Design the soft ring that seals a vacuum cup on circuit boards and slightly rough housings. Heights are from the work's plane, on the cup's axis. The ring bonds to the skirt of a 60 Shore A polyurethane bellows. The skirt's upper face starts upright, 14.8 mm across at 4 mm height, and curves into a 28° cone that ends 19 mm across at 1.9 mm. Its underside rises inward at 23°, from 1.4 mm height at that end. Eight air grooves, 0.6 mm wide and 0.2 mm deep, cross it at 45° spacing. A ring groove of the same width and depth is centred on the skirt's end, so its outer half falls to the ring; in it the skirt's underside lies at 1.6 mm. At 4 mm the bellows steps out to 15.9 mm across. Its lowest fold, with a round rim 23 mm across and its underside at 6 mm, comes down onto the ring in use. At -90 kPa the seal must hold 17 N straight and 12 N sideways. Pressed flat, it has 30 mm of room. It must drain static and leave no silicone. The yearly need is 20,000.

To follow a rough face the ring has to be much softer than the bellows, so it is a semi-conductive two-part polyurethane of 30 Shore A, softer than usual TPU, injected straight onto the skirt, which saves gluing. At 26 mm across it spreads to about 27.3 mm when flat.

The upper face slopes at 28° and the underside at 23°, so the wall thins from 1.2 mm at the skirt's end, or 1 mm in the ring groove there, to a 0.7 mm upright edge. A level land 0.3 mm wide touches the work first. The mould parts at the top of the edge, clear of that land.

A flattened lip could shut the vacuum in near the middle. The skirt's grooves therefore run on to a ring groove that ends at 22 mm. There, 380 mm² × 0.09 MPa gives 34 N of pressing force, and a smooth 2 mm band is left to seal.

Eight domes, 1.5 mm wide and 0.4 mm high, sit on a 21.5 mm circle under the fold's rim, so the soft face doesn't cling to it.

The part in FreeCAD (millimetres):

```python
"""Suction lip."""

import FreeCAD as App
import Part
from FreeCAD import Vector
from math import asin, cos, degrees, radians, sin, tan

PITCH = 5.5
BEAD_R = 0.7  # the hoop that keeps each crest round under vacuum
FLANK_D = 20.8  # where the flanks meet the bead
FLANK_ANGLE = 36
WAIST_R = 0.5
LIP_D = 26
LIP_HEIGHT = 4  # on the outside, the two compounds meet here, in the lower waist
LIP_EDGE = 0.7
LIP_ANGLE = 28
LIP_LAND = 0.3  # the level ring that first seals on the work
LIP_UNDER_ANGLE = 23  # the wall grows to 1.2 at the root
DOMES = 8
DOME_CIRCLE_D = 21.5
DOME_D = 1.5
DOME_HEIGHT = 0.4
SKIRT_D = 19
COVER = 0.55  # of the lip over the skirt
SKIRT_ROOT_R = 0.3
GROOVES = 8  # radial, between the domes
GROOVE_WIDTH = 0.6
GROOVE_DEPTH = 0.2
SEAL_D = 22  # a ring groove ends here, and the sealing band begins; the skirt ends in a second ring groove

ORIGIN = Vector(0, 0, 0)
AXIS = Vector(0, 0, 1)


def slope(angle):
    return tan(radians(angle))


SINE = sin(radians(FLANK_ANGLE))
CREST_CORNER = FLANK_D / 2 + BEAD_R / slope(FLANK_ANGLE)
WAIST_CORNER = CREST_CORNER - PITCH / 2 / slope(FLANK_ANGLE)
WAIST_OUTER = WAIST_CORNER + WAIST_R * (1 / SINE - 1)


def lip_height_at(radius):
    """Height of the lip's upper cone."""
    return LIP_EDGE + (LIP_D / 2 - radius) * slope(LIP_ANGLE)


def underside_height_at(radius):
    """Height of the lip's lower cone."""
    return (LIP_D / 2 - LIP_LAND - radius) * slope(LIP_UNDER_ANGLE)


def bell_blend(waist, rim, rim_z, angle):
    """Centre and radius of a bell's blend: it leaves the lower waist upright, and runs into a cone that ends at the rim."""
    corner_z = rim_z + (rim - waist) * slope(angle)
    blend_r = (LIP_HEIGHT - corner_z) / slope((90 - angle) / 2)
    return Vector(waist + blend_r, 0, LIP_HEIGHT), blend_r


def arc_point(centre, radius, angle):
    """Point on an arc in the XZ plane, at an angle down from the side that faces the axis."""
    a = radians(angle)
    return centre - Vector(cos(a), 0, sin(a)) * radius


def arc(centre, radius, start, end):
    """Arc in the XZ plane between two such angles."""
    points = [arc_point(centre, radius, a) for a in (start, (start + end) / 2, end)]
    return Part.Arc(*points).toShape()


def lip_section():
    """Half section of the lip, from its outside to the skirt that it covers."""
    turn = 90 - LIP_ANGLE
    skirt_end_z = lip_height_at(SKIRT_D / 2) - COVER / cos(radians(LIP_ANGLE))
    outer, outer_r = bell_blend(WAIST_OUTER, LIP_D / 2, LIP_EDGE, LIP_ANGLE)
    skirt, skirt_r = bell_blend(WAIST_OUTER - COVER, SKIRT_D / 2, skirt_end_z, LIP_ANGLE)

    # The skirt's root fillet touches the skirt's blend and the level top
    root_angle = degrees(asin(SKIRT_ROOT_R / (skirt_r - SKIRT_ROOT_R)))
    root = arc_point(skirt, skirt_r - SKIRT_ROOT_R, root_angle)

    rim = Part.makePolygon([
        arc_point(outer, outer_r, turn),
        Vector(LIP_D / 2, 0, LIP_EDGE),
        Vector(LIP_D / 2, 0, 0),
        Vector(LIP_D / 2 - LIP_LAND, 0, 0),
        Vector(SKIRT_D / 2, 0, underside_height_at(SKIRT_D / 2)),
        Vector(SKIRT_D / 2, 0, skirt_end_z),
        arc_point(skirt, skirt_r, turn),
    ])
    top = Part.LineSegment(arc_point(root, SKIRT_ROOT_R, -90), Vector(WAIST_OUTER, 0, LIP_HEIGHT)).toShape()
    edges = [arc(outer, outer_r, 0, turn)]
    edges += rim.Edges
    edges += [arc(skirt, skirt_r, turn, root_angle), arc(root, SKIRT_ROOT_R, root_angle, -90), top]
    return Part.Face(Part.Wire(edges))


def grooves():
    """The room of the radial grooves and the two ring grooves, from the plane of the lip's edge up to their floors."""
    rings = [(SEAL_D - GROOVE_WIDTH) / 2, SKIRT_D / 2]
    room = []
    for radius in rings:
        disc = Part.makeCylinder(radius + GROOVE_WIDTH / 2, LIP_HEIGHT)
        room.append(disc.cut(Part.makeCylinder(radius - GROOVE_WIDTH / 2, LIP_HEIGHT)))
    radial = Part.makeBox(rings[0] - rings[1], GROOVE_WIDTH, LIP_HEIGHT, Vector(rings[1], -GROOVE_WIDTH / 2, 0))
    for k in range(GROOVES):
        room.append(radial.rotated(ORIGIN, AXIS, k * 360 / GROOVES))

    # The floors of all grooves lie on one cone
    base_r = LIP_D / 2 - LIP_LAND + GROOVE_DEPTH / slope(LIP_UNDER_ANGLE)
    floor = Part.makeCone(base_r, base_r - LIP_HEIGHT / slope(LIP_UNDER_ANGLE), LIP_HEIGHT)
    return room[0].multiFuse(room[1:]).removeSplitter().common(floor)


lip = lip_section().revolve(ORIGIN, AXIS, 360).cut(grooves())

# The domes keep the lip from clinging to the fold above it
ball_r = (DOME_D**2 / 4 + DOME_HEIGHT**2) / (2 * DOME_HEIGHT)
normal = Vector(sin(radians(LIP_ANGLE)), 0, cos(radians(LIP_ANGLE)))
on_cone = Vector(DOME_CIRCLE_D / 2, 0, lip_height_at(DOME_CIRCLE_D / 2))
dome = Part.makeSphere(ball_r, on_cone + normal * (DOME_HEIGHT - ball_r), normal, 15, 90, 360)
domes = [dome.rotated(ORIGIN, AXIS, (k + 0.5) * 360 / DOMES) for k in range(DOMES)]

result = lip.multiFuse(domes).removeSplitter()
Part.show(result)
```
